Design the guard that closes the back of a front wheel well on an electric vending cart and keeps road spray and stones off the battery, which hangs behind it between 160 and 302 mm above the floor. It fixes to the front face of a cross beam that spans 312 to 352 mm above the floor; the tyre ahead lies 267 to 377 mm from the cart's centreline and comes no nearer than 110 mm to that face, and the body skirt's inner edge is 320 mm out. A mechanic must reach an M8 hexagon head from the front with a socket, 250 mm out, 284 mm up and 40 mm behind the beam's face; we need 3,000 a year, for both sides of the cart.

Nothing but water and grit loads this part, so a flat 1.5 mm sheet of S235 is enough. It is laser-cut, welded to the beam and coated with the frame.

It reaches from 165 to 345 mm above the floor, which covers nearly the whole height of the battery and laps 33 mm over the beam for the weld. Across the cart it runs from 170 to 316 mm out. That catches what the tyre throws inward and stops 4 mm short of the skirt.

The bolt sits below the beam, right behind the plate. A 26 mm hole in line with it passes a socket for the 13 mm head. Some spray will get through, and I accept that for a battery that comes out without removing the guard.

With no bends, the same blank turned over serves the other side. The corners have a 10 mm radius, and the cut edges are tumbled, since a hand works there.

The part in FreeCAD (millimetres):

```python
"""Splash plate."""

import FreeCAD as App
import Part
from FreeCAD import Vector

SPLASH_Y, SPLASH_Z, SPLASH_T = (170, 316), (165, 345), 1.5
LUG_Y = 250
LUG_BOLT_Z = 284


def make_splash_plate():
    """The back wall of a front wheel well; a socket reaches the battery tray's bolt through it.

    Drawn flat: x is the height above the floor, y the distance out from the cart's centreline, and z = 0 the middle of the sheet.
    """
    plate = Part.makeBox(
        SPLASH_Z[1] - SPLASH_Z[0],
        SPLASH_Y[1] - SPLASH_Y[0],
        SPLASH_T,
        Vector(SPLASH_Z[0], SPLASH_Y[0], -SPLASH_T / 2),
    )
    corners = [e for e in plate.Edges if e.BoundBox.ZLength > SPLASH_T / 2]
    plate = plate.makeFillet(10, corners)
    hole = Part.makeCylinder(13, SPLASH_T + 2, Vector(LUG_BOLT_Z, LUG_Y, -SPLASH_T / 2 - 1))
    return plate.cut(hole)


result = make_splash_plate()
Part.show(result)
```
